A reject crate stands in a bay of a robot's guard, and people change it while the robot runs. We need a barrier behind it that keeps the guard shut.

Cell coordinates: x right, y into the cell, z up from the floor.
- Post: x 1245 to 1285, y 0 to 40, full height.
- Uprights: x 1285 to 1325 and 1840 to 1880, y 0 to 40, from z = 690 up.
- Shelf arms, running along y: x 1400 to 1440 and 1780 to 1820, z 160 to 200.
- All of these have 8 mm slots for M6 nuts.
- Crate: x 1405 to 2005, back at y = 90; its foot is inset 17 and 12 high.
- Chute: x 1325 to 1840, underside rising at 38 degrees from y = -110, z = 590.

Leave at most 180 open at the floor. The press closes the side beyond x = 1880. Expect knocks from the crate. 300 a year.

The post's back is at y = 40 but the crate reaches 90, so a flat sheet would run into the crate. One sheet of 3 mm 5052-H32 is folded with a step instead: a flange behind the post at y = 40, then back to y = 117 to 120 behind the crate, 27 clear of it. The step also stiffens the sheet against knocks. It stands 2 clear of the chute's side.

The sheet spans x = 1250 to 1880 and z = 160 to 765. The top edge ends just under the chute, and 160 stays open at the floor.

Two notches, 44 wide, let the shelf arms through. From each a 30 wide tab folds forward onto the arm. The tabs end at y = 78, short of the crate's foot at 73, and their screw heads stay under its 12 mm step. Two more screws hold the flange to the post, and one long screw with a spacer reaches the right upright. It is laser-cut, bent and anodised, with its edges broken for hands.

The model, in OpenSCAD:

```openscad
// Crate back. Shuts the guard under the chute, also while the crate is out.
// Its flange lies behind the bay post, and its tabs on the shelf's arms

$fn = 96;
eps = 0.01;

CLEARANCE = 6.6;  // M6
PROFILE = 40;
HALF = PROFILE / 2;
BAY_POST_X = 1265;
BAY_X = [1305, 1860];
SHELF_Z = 180;
SHELF_ARMS_X = [1420, 1800];

// the sheet behind the crate
CRATE_BACK_X = [1250, BAY_X[1] + HALF];
CRATE_BACK_Y = 120;
CRATE_BACK_Z = [SHELF_Z - HALF, 765];
CRATE_BACK_T = 3;
CRATE_BACK_PLAY = 2;
CRATE_BACK_TAB = [30, 42];
CRATE_BACK_SCREW = 30;
CRATE_BACK_STEP_X = BAY_X[0] + HALF - CRATE_BACK_PLAY - CRATE_BACK_T;
BACK_POST_SCREWS_Z = [250, 675];

left = CRATE_BACK_X[0];
right = CRATE_BACK_X[1];
tab_w = CRATE_BACK_TAB[0];
tab_l = CRATE_BACK_TAB[1];
t = CRATE_BACK_T;
rear = CRATE_BACK_Y;
shelf = SHELF_Z + HALF;

// radii of the bends
inside = 1.5 * t;
outside = inside + t;

function arc(centre, r, from, to, steps = 24) =
    [for (i = [0:steps]) let (a = from + (to - from) * i / steps) centre + r * [cos(a), sin(a)]];

// The bent sheet, seen from above
module section() {
    rear_bend = [CRATE_BACK_STEP_X + outside, rear - outside];
    post_bend = [CRATE_BACK_STEP_X - inside, PROFILE + t + inside];
    polygon(concat(
        [[right + eps, rear]],
        arc(rear_bend, outside, 90, 180),
        arc(post_bend, inside, 0, -90),
        [[left, PROFILE + t], [left, PROFILE]],
        arc(post_bend, outside, -90, 0),
        arc(rear_bend, inside, 180, 90),
        [[right + eps, rear - t]]
    ));
}

// The sheet's outline, seen along y, with the openings around the tabs
module outline() {
    difference() {
        hull() {
            translate([left - 1, CRATE_BACK_Z[0]])
                square([1, CRATE_BACK_Z[1] - CRATE_BACK_Z[0]]);
            for (z = [CRATE_BACK_Z[0] + t, CRATE_BACK_Z[1] - t])
                translate([right - t, z]) circle(t);
        }
        for (x = SHELF_ARMS_X)
            translate([x - HALF - CRATE_BACK_PLAY, 0])
                offset(r = t) offset(delta = -t)
                    square([2 * (HALF + CRATE_BACK_PLAY), shelf + 4 * t]);
    }
}

module sheet() {
    intersection() {
        translate([0, 0, CRATE_BACK_Z[0] - 1])
            linear_extrude(CRATE_BACK_Z[1] - CRATE_BACK_Z[0] + 2) section();
        translate([0, rear + 1, 0]) rotate([90, 0, 0])
            linear_extrude(rear - PROFILE + 2) outline();
    }
}

module tab() {
    bend = [rear - outside, shelf + outside];
    top = shelf + 4 * t + eps;
    translate([-tab_w / 2, 0, 0]) rotate([90, 0, 90]) linear_extrude(tab_w)
        polygon(concat(
            [[rear - tab_l, shelf]],
            arc(bend, outside, -90, 0),
            [[rear, top], [rear - t, top]],
            arc(bend, inside, 0, -90),
            [[rear - tab_l, shelf + t]]
        ));
}

// A clearance hole through the sheet, down from the origin
module hole() {
    translate([0, 0, -t - eps]) cylinder(d = CLEARANCE, h = t + 2 * eps);
}

difference() {
    union() {
        sheet();
        for (x = SHELF_ARMS_X) translate([x, 0, 0]) tab();
    }
    for (z = BACK_POST_SCREWS_Z)
        translate([BAY_POST_X, PROFILE + t, z]) rotate([-90, 0, 0]) hole();
    for (x = SHELF_ARMS_X)
        translate([x, rear - CRATE_BACK_SCREW, shelf + t]) hole();
    translate([BAY_X[1], rear, CRATE_BACK_Z[1] - CRATE_BACK_SCREW]) rotate([-90, 0, 0]) hole();
}
```
